This is the control surface of a drone's left wing, 150 a year. Measure from the hinge axis and from the inner end of its bay.

Fixed ribs face the bay at -1.2 and 371.2 mm, and a 3 mm bracket stands in it at 185. Each carries a flanged bush whose flange projects 0.5 mm toward yours. Fit three of the same: 3.5 outside, 3 long, flange 5 x 0.5. A 2 mm pin is pushed through from the outer end, blind.

At the hinge the wing is about 21 mm deep at the inner end and 17 at the outer. The trailing edge lies 88 mm behind the axis and 9 below it, narrowing to 71 and 5.

A rod joint with an M2 screw drives the surface 24 mm below the axis, 76 mm from the inner end, with up to 38 N; it is screwed to a face at 73. Travel is 25 degrees each way. The wing hardly grows with heat; allow 30 K.

A light, stiff, closed shape is wanted, so I print a hollow shell in PA12 with 0.8 mm walls. Two webs, 16 and 42 mm behind the axis, divide it into three straight cells, open at the ends so that loose powder can be rodded and blown out.

Nylon of this length grows about 368 x 0.0001 x 30 = 1.1 mm. The surface is 368.4 long, which leaves 1.8 mm between the flanges at the outer end and 0.2 at the inner. The notch for the middle bracket is 7 mm wide for the same reason.

The nose is round about the pin, so the gap to the wing stays even as it swings. Thicker cheeks at both ends and beside the notch hold the bushes. Two funnels inside guide the pin, which nobody can see, into the next hole. The bulkhead above the horn has none, and stands some 106 mm beyond the middle bush: with a hole of 2.6 mm, a print bowed by more than about 0.3 mm would stop the pin there. Its hole is therefore 6 mm wide, which leaves the pin 2 mm all round.

The horn is 2.5 mm thick and printed on, with a bulkhead above it. At the skin it is about 13 mm wide: 38 N x 13.5 mm gives some 7 MPa. The joint pulls 4 mm to one side of the horn's middle, and 38 N x 4 mm twists it with some 10 MPa of shear where it is 9 mm wide. PA12 yields near 45 MPa in tension and 25 in shear, so the horn holds.

CAD program (build123d, mm):

```python
"""Left elevon. Three straight cells, each open at both ends, so that the powder is rodded and blown out. Two funnels lead the pin to the bushes that it meets from inside."""

import functools
import math
from bisect import bisect
from build123d import *

LEFT, RIGHT = SIDES = (-1, 1)
UPPER, LOWER = 1, -1
SKIN = 0.33
GLUE = 0.1  # bond line
SEAM = 0.2  # a skin stops this far short of its joint face
ROOT_Y, TIP_Y = 430, 980  # outer wing joint and fin joint
CHORD_Z = 234  # height of the leading edge
BODY_SIDE = [(136, 208, 208), (141, 217, 199), (152, 226, 191), (190, 252, 171), (244, 279, 154), (297, 296, 143), (351, 308.5, 137),
             (404, 316.5, 134.5), (511, 323, 134), (618, 319, 134.5), (779, 304, 136), (993, 275.5, 139.5), (1207, 245, 143.5),
             (1287, 234.5, 149), (1341, 227.5, 154.5), (1380, 215, 167), (1400, 191, 191)]
SECTIONS = [
    (0, 136, 208, 1400, 191, 1, 0, 0),
    (20, 151, 209.5, 1385, 191, 0.985, 0.4, 0.25),
    (40, 186, 214.5, 1325, 191.7, 0.935, 2, 1.3),
    (65, 244, 222.5, 1231, 194, 0.81, 6, 3.8),
    (95, 317, 229, 1148, 197, 0.52, 16, 10),
    (125, 383, 232.5, 1098, 199, 0.18, 28, 17.5),
    (155, 434, 233.8, 1068, 199.8, 0.03, 33.5, 21),
    (195, 482, CHORD_Z, 1048, 200, 0, 34.5, 21.6),
    (250, 530, CHORD_Z, 1043, 200, 0, 33, 20.8),
    (320, 581, CHORD_Z, 1056, 201, 0, 30.3, 19.2),
    (380, 621, CHORD_Z, 1077, 202.7, 0, 28.5, 18.1),
    (ROOT_Y, 654, CHORD_Z, 1098, 204.5, 0, 27.5, 17.5)]
TIP_SECTION = (TIP_Y, 1020, CHORD_Z, 1336, 226, 0, 19.5, 12.5)
JOINT_PLY = 3
HINGE_SHARE = 0.76
ELEVON_Y = (616, 948)
ELEVON_WALL = 0.8
ELEVON_GAP = 1
ELEVON_WEBS, ELEVON_NOSE, ELEVON_END = (16, 42), 6.5, 1.2
ELEVON_GROWTH = 1.6  # room for the nylon to grow outboard when warm: all of it at the outer end, and half at the lug
HINGE_LUG_AT = 185
BUSH_D = 3.5
BUSH_L = 3
LUG_NOTCH, FUNNEL_D, FUNNEL_THROAT, FUNNEL_L = JOINT_PLY + 2 * (ELEVON_GAP + SEAM) + ELEVON_GROWTH, 8, 2.6, 5
PIN_WAY_D = 6  # the pin's hole in the bulkhead over the horn, which has no funnel
SERVO_X = 1033
SERVO_Y = 720
ARM_L = 24
HORN_T = 2.5
SERVO_BED = 9.5  # from the servo's axis down to the face of its frame
SERVO_HATCH, SERVO_HATCH_AT = (62, 58), (9, -15)
ON_FLOOR = (Align.CENTER, Align.CENTER, Align.MIN)


def curve(xs, ys):
    """The batten through these points, as a function."""
    h = [b - a for a, b in zip(xs, xs[1:])]
    carry, bend = [0.0], [0.0]
    for i in range(1, len(h)):
        pivot = 2 * (h[i - 1] + h[i]) - h[i - 1] * carry[-1]
        carry.append(h[i] / pivot)
        bend.append((6 * ((ys[i + 1] - ys[i]) / h[i] - (ys[i] - ys[i - 1]) / h[i - 1]) - h[i - 1] * bend[-1]) / pivot)
    bend.append(0.0)
    for i in range(len(h) - 1, 0, -1):
        bend[i] -= carry[i] * bend[i + 1]

    def value(x):
        i = min(max(bisect(xs, x) - 1, 0), len(h) - 1)
        a, b = (xs[i + 1] - x) / h[i], (x - xs[i]) / h[i]
        return a * ys[i] + b * ys[i + 1] + ((a ** 3 - a) * bend[i] + (b ** 3 - b) * bend[i + 1]) * h[i] ** 2 / 6
    return value


def share(t):
    """Share of the chord at step t (0 to 1); the steps crowd at both edges."""
    return (1 - math.cos(math.pi * t)) / 2


def step_at(s):
    return math.acos(1 - 2 * min(max(s, 0), 1)) / math.pi


def aerofoil(t):
    """NACA four-digit depth, 1 at its deepest."""
    s = share(t)
    return 2.969 * math.sin(math.pi * t / 2) - 1.26 * s - 3.516 * s ** 2 + 2.843 * s ** 3 - 1.036 * s ** 4


def body_depth(column):
    (x0, z0, _), (x1, z1, _) = BODY_SIDE[0], BODY_SIDE[-1]
    shares = [(row[0] - x0) / (x1 - x0) for row in BODY_SIDE]
    return curve([step_at(s) for s in shares], [abs(row[column] - z0 - s * (z1 - z0)) for row, s in zip(BODY_SIDE, shares)])


def columns(rows):
    return [curve([row[0] for row in rows], [row[k] for row in rows]) for k in range(1, len(rows[0]))]


BODY_DEPTH = {UPPER: body_depth(1), LOWER: body_depth(2)}
ALONG_SPAN = columns([(-row[0], *row[1:]) for row in SECTIONS[:0:-1]] + SECTIONS)


@functools.cache
def section(y):
    if abs(y) <= ROOT_Y:
        return [column(abs(y)) for column in ALONG_SPAN]
    return [a + (b - a) * (abs(y) - ROOT_Y) / (TIP_Y - ROOT_Y) for a, b in zip(SECTIONS[-1][1:], TIP_SECTION[1:])]


def airframe(t, y, side):
    """A point on the inside of the body's or the wing's skin."""
    x0, z0, x1, z1, body, above, below = section(y)
    depth = body * BODY_DEPTH[side](t) + (above if side == UPPER else below) * aerofoil(t)
    return x0 + share(t) * (x1 - x0), y, z0 + share(t) * (z1 - z0) + side * depth


def height(x, y, side, out=0.0):
    """Z of the skin over a point of the plan."""
    def z(x, y):
        x0, _, x1 = section(y)[:3]
        return airframe(step_at((x - x0) / (x1 - x0)), y, side)[2]
    if not out:
        return z(x, y)
    return z(x, y) + side * out * math.hypot(1, (z(x + 0.05, y) - z(x - 0.05, y)) * 10, (z(x, y + 0.05) - z(x, y - 0.05)) * 10)


def on_chord(y, s):
    """The point midway between the skins at share s of the chord."""
    return (Vector(airframe(step_at(s), y, UPPER)) + Vector(airframe(step_at(s), y, LOWER))) / 2


def level(origin, toward):
    """A level frame whose Y points from origin to toward."""
    way = Vector(toward.X - origin.X, toward.Y - origin.Y, 0).normalized()
    return Plane((origin.X, origin.Y, 0), x_dir=(way.Y, -way.X, 0), z_dir=(0, 0, 1))


def servo_plane():
    """On the output shaft, in the plane of the arm; parallel to the hinge and to the lower skin."""
    at = lambda d: (p := Vector(SERVO_X, SERVO_Y) + HINGE_PLAN.x_dir * d) + Vector(0, 0, height(p.X, p.Y, LOWER))
    ahead, behind = (at(SERVO_HATCH_AT[0] + k * (SERVO_HATCH[0] / 2 + 4)) for k in (-1, 1))
    up = (behind - ahead).cross(HINGE.y_dir).normalized()
    return Plane(at(0) + up * ((ahead - at(0)).dot(up) + 1.5 * GLUE + SERVO_BED), x_dir=HINGE.y_dir.cross(up), z_dir=up)


HINGE_ENDS = [on_chord(y, HINGE_SHARE) for y in ELEVON_Y]
ELEVON_BAY_L = round((HINGE_ENDS[1] - HINGE_ENDS[0]).length)
ELEVON_L = ELEVON_BAY_L - ELEVON_GROWTH
HINGE_PLAN = level(*HINGE_ENDS)
HINGE = Plane(HINGE_ENDS[0], x_dir=HINGE_PLAN.x_dir, z_dir=HINGE_PLAN.x_dir.cross(HINGE_ENDS[1] - HINGE_ENDS[0]))
SERVO = servo_plane()
HORN_AT = HINGE.to_local_coords(SERVO.origin).Y


def hinge_height(x, run, side, out):
    """Height of the wing's skin in the frame of the elevon's hinge."""
    p = HINGE.from_local_coords((x, run, 0))
    for _ in range(2):
        q = p + HINGE.z_dir * (height(p.X, p.Y, side, out) - p.Z)
        p = p + HINGE.z_dir * (height(q.X, q.Y, side, out) - p.Z)
    return HINGE.to_local_coords(p).Z


def hinge_chord(run):
    """From the hinge back to the trailing edge."""
    at = lambda x: HINGE.from_local_coords((x, run, 0))
    short = [section(at(x).Y)[2] - at(x).X for x in (0, 100)]
    return 100 * short[0] / (short[0] - short[1])


ELEVON_BUSHES_AT = (BUSH_L / 2, HINGE_LUG_AT - (LUG_NOTCH + BUSH_L) / 2, ELEVON_L - BUSH_L / 2)
FUNNELS_AT = (BUSH_L + 1, HINGE_LUG_AT + LUG_NOTCH / 2 + 1)


def elevon_section(run, inset):
    """Square to the hinge: a round nose about the pin, and the wing's own lines behind it."""
    chord = hinge_chord(run) - 8.5 * inset
    radius = (hinge_height(0, run, UPPER, SKIN) - hinge_height(0, run, LOWER, SKIN)) / 2 - inset
    upper, lower = ([(0, run, side * radius), *[(x, run, hinge_height(x, run, side, SKIN - inset)) for x in (chord / 2, chord - 0.5)]] for side in (UPPER, LOWER))
    return Face(Wire([Edge.make_three_point_arc(lower[0], (-radius, run, 0), upper[0]), Edge.make_three_point_arc(*upper),
                      Edge.make_line(upper[2], lower[2]), Edge.make_three_point_arc(*lower[::-1])]))


hand = LEFT

with BuildPart() as room:
    loft([elevon_section(run, ELEVON_WALL) for run in (-1, ELEVON_L + 1)], ruled=True)
    with Locations(*[(x, ELEVON_L / 2, 0) for x in ELEVON_WEBS]):
        Box(ELEVON_WALL, 2 * ELEVON_L, 40, mode=Mode.SUBTRACT)
    with Locations((ELEVON_WEBS[0], HORN_AT, 0)):  # bulkhead over the horn
        Box(60, HORN_T - 0.5, 40, align=(Align.MAX, Align.CENTER, Align.CENTER), mode=Mode.SUBTRACT)
    for run, width in ((0, 2 * ELEVON_END), (HINGE_LUG_AT, LUG_NOTCH + 2 * ELEVON_END), (ELEVON_L, 2 * ELEVON_END)):  # cheeks that carry the bushes
        with Locations((ELEVON_NOSE, run, 0)):
            Box(30, width, 40, align=(Align.MAX, Align.CENTER, Align.CENTER), mode=Mode.SUBTRACT)
with BuildPart() as elevon:
    loft([elevon_section(run, 0) for run in (0, ELEVON_L)], ruled=True)
    add(room.part, mode=Mode.SUBTRACT)
    with Locations(*[(0, run, 0) for run in ELEVON_BUSHES_AT]):
        Cylinder(BUSH_D / 2 + 1.5, BUSH_L, rotation=(90, 0, 0))
    with Locations(*[Pos(0, run - 1, 0) * Rot(-90, 0, 0) for run in FUNNELS_AT]):
        Cone(BUSH_D / 2 + 1, FUNNEL_D / 2 + ELEVON_WALL, FUNNEL_L + 1, align=ON_FLOOR)
    with Locations(*[Pos(0, run, 0) * Rot(-90, 0, 0) for run in FUNNELS_AT]):
        Cone(FUNNEL_THROAT / 2, FUNNEL_D / 2, FUNNEL_L, align=ON_FLOOR, mode=Mode.SUBTRACT)
    with Locations(*[(0, run, 0) for run in ELEVON_BUSHES_AT]):
        Cylinder((BUSH_D + GLUE) / 2, BUSH_L + 2 * GLUE, rotation=(90, 0, 0), mode=Mode.SUBTRACT)
    with BuildSketch(Plane.XZ.offset(-HINGE_LUG_AT)):
        with Locations((ELEVON_NOSE - 1, 0)):
            Rectangle(30, 40, align=(Align.MAX, Align.CENTER))
    extrude(amount=LUG_NOTCH / 2, both=True, mode=Mode.SUBTRACT)
    with BuildSketch(Plane.XZ.offset(-HORN_AT)):  # horn
        Polygon((1, -8), (-3.4, -ARM_L - 0.8), (2.5, -ARM_L - 2.5), (ELEVON_WEBS[0] + 0.2, -7), align=None)
        with Locations((0, -ARM_L)):
            Circle(3.6)
            Circle(1.05, mode=Mode.SUBTRACT)
    extrude(amount=HORN_T / 2, both=True)
    with BuildSketch(Plane.XZ):
        Circle(FUNNEL_THROAT / 2)
        with Locations(((ELEVON_NOSE + ELEVON_WEBS[0]) / 2, 0)):  # the way for the rod through the bulkhead
            Circle(3.5)
    extrude(amount=-ELEVON_L, mode=Mode.SUBTRACT)
    with Locations((0, HORN_AT, 0)):  # the way for the pin through the bulkhead
        Cylinder(PIN_WAY_D / 2, HORN_T, rotation=(90, 0, 0), mode=Mode.SUBTRACT)
    if hand == LEFT:
        mirror(about=Plane.XZ, mode=Mode.REPLACE)

result = elevon.part
```
